Inside a robot's forearm sits an aluminium gear case with two meshing spur gears. Its open side needs a lid that also carries the front bearing of the driven shaft.

Datum: that shaft's axis on the case's joint face; x across, y up, z out of the case.
- Gear pockets, 28.6 mm across, at (0, 0) and (15, −20).
- The joint face runs from x = −16.3 to 70 and from y = −50 to 16.3.
- Bearing 8 × 16 × 5 mm, starting at z = 0. The case holds its partner 26 mm further in, and the two must line up.
- Beyond the bearing the shaft is 11 mm thick and runs out through a lip seal, 11 × 17 × 4 mm.
- The end of another motor stands at z = 13.

Bearing load is about 80 N at up to 5,000 rpm. Grease must stay in. The lid comes off for service and must return to the same place. 300 a year.

Bearing and seal set the thickness. The bearing seat takes 5.2 mm, the seal 4 mm, and a 1.8 mm shoulder parts them: 11 mm in all, which leaves 2 mm to the motor in front. For that reason the M3 heads are sunk, in counterbores 6.4 mm deep.

At 80 N strength is no issue; alignment is. The lid is milled from 6061-T6, the same metal as the case, so both grow alike. Bearing seat and pin holes are cut in one set-up. Two 3 mm pin holes, 51 mm apart, bring the lid back to the same place after service.

The outline covers only what must be closed, 63.3 × 66.3 mm. Beside the shaft the corner has a radius of 16.3 mm, concentric with the pocket, so the sealing land stays 2 mm wide round the bend. Three screws press the flat joint together. All stand below or to the right of the shaft, so the land round the bend lies up to 32 mm outside their triangle. There the lid's stiffness keeps the joint shut: the bearing load, 80 N at 2.5 mm above the joint, tips the lid with only 0.2 N m. That land is too narrow for an O-ring groove, so the joint gets flange sealant.

The model, in build123d:

```python
"""Lid of the gear case for the robot's sixth axis (J6).

The brief's datum, the shaft's axis on the joint face, lies at (-27, 86, 516) here; the axes point the same way.
"""

import cmath
from math import radians, sin, tan
from typing import NamedTuple
from build123d import *

PITCH = {2.5: 0.45, 3: 0.5, 4: 0.7, 5: 0.8, 6: 1, 8: 1.25, 10: 1.5, 12: 1.75, 16: 2, 20: 2.5}  # ISO 261
TAP_DRILL = {2.5: 2.05, 3: 2.5, 4: 3.3, 5: 4.2, 6: 5, 8: 6.8, 10: 8.5, 12: 10.2, 16: 14, 20: 17.5}
CLEARANCE = {2.5: 2.9, 3: 3.4, 4: 4.5, 5: 5.5, 6: 6.6, 8: 9, 10: 11, 12: 13.5, 16: 18}  # ISO 273 medium, except M16, which has 17.5 there
COUNTERBORE = {3: 6.5, 4: 8, 5: 10, 6: 11, 8: 15, 10: 18, 12: 20, 16: 32}
SUNK_HEAD = 2.24  # ISO 10642, times the thread
LEAD = -0.5  # lead-in chamfer
CENTRE = (0, 0)


class Holes(NamedTuple):
    """Like holes that enter a face at one level."""
    face: str
    level: float
    at: list
    d: float
    depth: float
    thread: float = 0
    thread_depth: float = 0
    sunk: float = 0
    sunk_d: float = 0
    cone: float = 0
    blind: bool = False
    reamed: bool = False
    pitch: float = 0
    point: float = 140


class Seat(NamedTuple):
    """A stepped bore: (diameter, level of its floor) for each step from the mouth on, with LEAD after those that fit."""
    face: str
    level: float
    at: tuple
    steps: list


def tapped(face, level, at, m, depth, through=False, **more):
    return Holes(face, level, at, TAP_DRILL[m], depth + (0 if through else 3 * PITCH[m]), m, depth, blind=not through, pitch=PITCH[m], **more)


def clear(face, level, at, m, depth, sunk=0, sunk_d=0, countersunk=False):
    return Holes(face, level, at, CLEARANCE[m], depth, sunk=sunk, sunk_d=sunk and (sunk_d or COUNTERBORE[m]), cone=countersunk * (SUNK_HEAD * m + 0.04))


def point(face, level, u=0, v=0):
    return {"X": (level, u, v), "Y": (u, level, v), "Z": (u, v, level)}[face[-1]]


def sign(face):
    return -1 if face[0] == "-" else 1


def on(face, level, at=CENTRE):
    """The place of a piece that stands on a face."""
    return Plane(point(face, level, *at), point(face, 0, 1, 0), point(face, sign(face))).location


DRIVE_BEARING, DRIVE_SEAL = (8, 16, 5), (11, 17, 4)  # 688
GEAR_CASE_SPAN, GEAR_CASE_SIDE = (486, 516), 43
SHAFT_HEIGHT, SHAFT_OFFSET = 86, 27
J6_SHAFT_AT = (-SHAFT_OFFSET, SHAFT_HEIGHT)
GEAR_CASE_OUTLINE = [(-43.3, 36, 4), (GEAR_CASE_SIDE, 36, 1), (GEAR_CASE_SIDE, 72, 4), (20, 102.3, 8), (-43.3, 102.3, 16.3)]
GEAR_LID_OUTLINE = [(-43.3, 36, 4), (20, 36, 4), *GEAR_CASE_OUTLINE[3:]]
GEAR_LID = 527
GEAR_LID_SEATS = [Seat("-Z", GEAR_CASE_SPAN[1], J6_SHAFT_AT, [(DRIVE_BEARING[1], 521.2, -0.3), (13, GEAR_LID - DRIVE_SEAL[2] + 1)]),
                  Seat("+Z", GEAR_LID, J6_SHAFT_AT, [(DRIVE_SEAL[1], GEAR_LID - DRIVE_SEAL[2], LEAD)])]
GEAR_LID_SCREWS = tapped("+Z", GEAR_CASE_SPAN[1], [(-36, 56), (2, 92), (4, 46)], 3, 9)
GEAR_LID_HOLES = clear("+Z", GEAR_LID, GEAR_LID_SCREWS.at, 3, GEAR_LID - GEAR_CASE_SPAN[1], sunk=6.4)
GEAR_LID_PINS = [(-26, 44), (12, 78)]
GEAR_LID_DOWELS = Holes("-Z", GEAR_CASE_SPAN[1], GEAR_LID_PINS, 3, 6, blind=True, reamed=True)


def trace(outline):
    """The runs of an outline as complex points: (from, to) for a line, (from, to, middle, centre) for an arc."""
    spots, corners = [complex(*c[:2]) for c in outline], []
    for k, p in enumerate(spots):
        r = outline[k][2] if len(outline[k]) > 2 else 0
        a, b = ((q - p) / abs(q - p) for q in (spots[k - 1], spots[(k + 1) % len(spots)]))
        half = abs(cmath.phase(b / a)) / 2
        if r > 0:
            inward = (a + b) / abs(a + b)
            centre = p + inward * r / sin(half)
            corners.append((p + a * r / tan(half), p + b * r / tan(half), centre - inward * r, centre))
        else:
            corners.append((p - a * r, p - b * r))
    runs = [run for k, c in enumerate(corners) for run in (c, (c[1], corners[(k + 1) % len(corners)][0]))]
    return [run for run in runs if abs(run[1] - run[0]) > 1e-6]


def across(axis, level=0):
    return {"X": Plane.YZ.offset(level), "Y": Plane.XZ.offset(-level), "Z": Plane.XY.offset(level)}[axis[-1]]


def sketch(outline, plane=Plane.XY):
    spot = lambda p: plane.from_local_coords((p.real, p.imag, 0))
    return Face(Wire([Edge.make_three_point_arc(spot(r[0]), spot(r[2]), spot(r[1])) if len(r) > 2 else Edge.make_line(spot(r[0]), spot(r[1])) for r in trace(outline)]))


def pad(outline, axis, start, end, mode=Mode.ADD):
    """Extrudes an outline between two levels."""
    return extrude(sketch(outline, across(axis, start)), end - start, dir=point(axis, 1), mode=mode)


def turn(profile, axis="Z", at=CENTRE, mode=Mode.ADD):
    """Revolves a profile."""
    origin, radial, along = Vector(point(axis, 0, *at)), Vector(point(axis, 0, 1, 0)), Vector(point(axis, 1))
    return revolve(sketch(profile, Plane(origin, radial, radial.cross(along))), Axis(origin, along), mode=mode)


def drill(*groups, frame=Location()):
    for h in groups:
        r, past = h.d / 2, 0 if h.blind else 1
        wall = [(h.thread / 2, -h.thread_depth), (r, -h.thread_depth), (r, -h.depth)] if h.thread and h.depth > h.thread_depth else [(h.thread / 2 or r, -h.depth - past)]
        mouth = [(wall[0][0], 1)]
        if h.sunk:
            mouth = [(h.sunk_d / 2, 1), (h.sunk_d / 2, -h.sunk), (wall[0][0], -h.sunk)]
        if h.cone:
            mouth = [(h.cone / 2, 1), (h.cone / 2, 0), (r, r - h.cone / 2)]
        tip = (0, -h.depth - past - h.blind * r / tan(radians(h.point / 2)))
        cutter = Solid.revolve(sketch([(0, 1), *mouth, *wall, tip], Plane.XZ), 360, Axis.Z)
        add([cutter.moved(frame * on(h.face, h.level, at)) for at in h.at], mode=Mode.SUBTRACT)


def bore(*seats):
    for s in seats:
        level, out = s.level, sign(s.face)
        profile = [(0, level + out)]
        for d, floor, *lead in s.steps:
            c = -lead[0] if lead else 0
            profile += [(d / 2 + c, level + out)] * (level == s.level) + [(d / 2 + c, level)] * (level != s.level or c > 0) + [(d / 2, level - out * c)] * (c > 0) + [(d / 2, floor)]
            level = floor
        turn(profile + [(0, level)], s.face[-1], s.at, Mode.SUBTRACT)


with BuildPart() as p:
    pad(GEAR_LID_OUTLINE, "Z", GEAR_CASE_SPAN[1], GEAR_LID)
    bore(*GEAR_LID_SEATS)
    drill(GEAR_LID_HOLES, GEAR_LID_DOWELS)

result = p.part
```
